Where a rover's side rail crosses over its rear cross member, the joint has a single bolt and could swing out of square. This part holds the angle, in the corner under the rail and in front of the member. Both neighbours are 20 mm wide and have a slot along the middle of the face, with M5 nuts whose threads lie 0.3 to 5.3 mm deep; the slot's floor is at 6.1 mm. With the datum at the corner, the member's face runs from 0 to 20 mm down and its slot is 10 mm down. A knock on the rover puts about 22 N on the joint, along the rail. The floor is 44 mm below the rail, and 10 mm above it must stay free. The yearly need is 20.

The top meets the rail and the back meets the cross member, with one M5 screw into each. The rail swings level about its bolt, so it can slide on the top face, and the 5.5 mm holes leave the screws some play. The block therefore doesn't set the angle: the frame is squared first, and the grip of the two tightened screws then holds it. Both flanges are 4.6 mm thick. An M5 × 10 screw then reaches 5.4 mm in, which fills the nut and stays 0.7 mm off the slot's floor.

The block is 24 × 18 × 32 mm, so it stays inside the rail's width and ends 12 mm above the floor. It is hollow and open below, with 3 mm walls, which lets a key reach the top screw. The back screw is driven through a 10.5 mm hole in the front wall, wide enough for its 9.5 mm head. It goes in before the top screw, whose head would stand 2.1 mm into its way.

It is printed solid in PETG, standing on the face that meets the rail. That face comes out flat and the walls rise upright.

CAD program (build123d, mm):

```python
"""Corner block. Keeps the frame square, in the angle between rail and rear cross member."""

from build123d import *

M5_CLEAR = 5.5
PROFILE = 20
FLANGE = 4.6  # under an M5 x 10 screw, which then fills its slot nut and stays off the slot's floor
BLOCK_L, BLOCK_W, BLOCK_H, BLOCK_WALL, BLOCK_CHAMFER = 24, 18, 32, 3, 2
BLOCK_SCREW, BLOCK_ACCESS_D = 13, 10.5
CORNER, BOTTOM = (Align.MIN, Align.MIN, Align.MIN), (Align.CENTER, Align.CENTER, Align.MIN)


def slab(x, y, z, mode=Mode.ADD):
    """Adds or cuts a box between two values on each axis."""
    with Locations((min(x), min(y), min(z))):
        Box(abs(x[1] - x[0]), abs(y[1] - y[0]), abs(z[1] - z[0]), align=CORNER, mode=mode)


def rod(d, span, places=((0, 0),), plane=Plane.XY, mode=Mode.ADD):
    """Adds or cuts cylinders that stand square to a plane, between two heights over it."""
    with Locations(*[plane.location * Pos(u, v, min(span)) for u, v in places]):
        Cylinder(d / 2, abs(span[1] - span[0]), align=BOTTOM, mode=mode)


def hole(d, span, places=((0, 0),), plane=Plane.XY):
    rod(d, span, places, plane, Mode.SUBTRACT)


def both(half):
    return (-half, half)


with BuildPart() as block:
    slab((-BLOCK_L, 0), both(BLOCK_W / 2), (-BLOCK_H, 0))
    chamfer(block.edges().filter_by(Axis.Y).group_by(Axis.Z)[0], BLOCK_CHAMFER)
    # open from below, with a way in for the rear screw
    slab((BLOCK_WALL - BLOCK_L, -FLANGE), both(BLOCK_W / 2 - BLOCK_WALL), (-BLOCK_H, -FLANGE), Mode.SUBTRACT)
    hole(M5_CLEAR, (-FLANGE, 0), [(-BLOCK_SCREW, 0)])
    hole(M5_CLEAR, (-FLANGE, 0), [(0, -PROFILE / 2)], Plane.YZ)
    hole(BLOCK_ACCESS_D, (-BLOCK_L, BLOCK_WALL - BLOCK_L), [(0, -PROFILE / 2)], Plane.YZ)

result = block.part
```
